In a syringe that meters salt buffer for a plate washer, this part displaces at least 2.4 mL in one stroke of 30 mm, against up to 120 N. Measured from the barrel's mouth, the bore is 13 mm across and 43 mm deep, a 12 x 2 mm O-ring sits 6 to 8.7 mm inside in a 15.3 mm seat, and a guide with a 12 mm bore stands in front of it. Outside, a slider with a 12.5 mm socket, its floor 19.5 mm from the mouth when the syringe is empty, drives it through a fixed 3 mm cross pin at 14.5 mm; the slider may run slightly off the guide's axis. 1,500 are needed a year.

Seal and guide ask for a smooth rod of one diameter, so it is sawn from 316 bar, cross-drilled and ground. Passivation helps it resist the salt.

At 11.95 mm it runs in the 12 mm guide and squeezes the O-ring by (2 - 1.675) / 2 = 16%. Thirty millimetres of stroke displace 112 x 30 = 3.36 mL.

The length is 61 mm. Empty, the tip stops 1 mm short of the bore's end, which keeps the dead volume small. Fully drawn, the full diameter still reaches 10 mm inside the mouth, 1.3 mm beyond the O-ring. Three millimetres less would put the tapered tip under the seal. That taper, 2 mm long, leads the rod through the O-ring at assembly.

The pin hole is 3.03 mm, 4.5 mm from the end. The plunger can slide along the pin and tip about it, which eases the side load when the slider runs slightly off the guide's axis. At the hole about 76 mm² remain: 120 / 76 = 1.6 MPa.

The part in CadQuery (millimetres):

```python
"""Plunger. z = 0 is the end that lies in the slider, 19 mm outside the barrel's mouth when the syringe is empty; z runs toward the tip."""

import cadquery as cq

FIT = 0.05  # off every shaft that slides
DOWEL_FREE = 3.03
PLUNGER_D = 12
PLUNGER_L = 61
PLUNGER_TAIL = 9
CROSS_PIN = 4.5

PLUNGER_R = (PLUNGER_D - FIT) / 2
PLUNGER_FORM = [(PLUNGER_R - 0.4, 0), (PLUNGER_R, 1), (PLUNGER_R, PLUNGER_L - 2), (PLUNGER_R - 0.45, PLUNGER_L)]

plunger = (
    cq.Workplane("XZ")
    .polyline([(0, 0), *PLUNGER_FORM, (0, PLUNGER_L)])
    .close()
    .revolve(360, (0, 0), (0, 1))
)
cross_hole = (
    cq.Workplane("YZ", origin=(0, 0, PLUNGER_TAIL - CROSS_PIN))
    .circle(DOWEL_FREE / 2)
    .extrude(PLUNGER_D / 2, both=True)
)

result = plunger.cut(cross_hole)
```
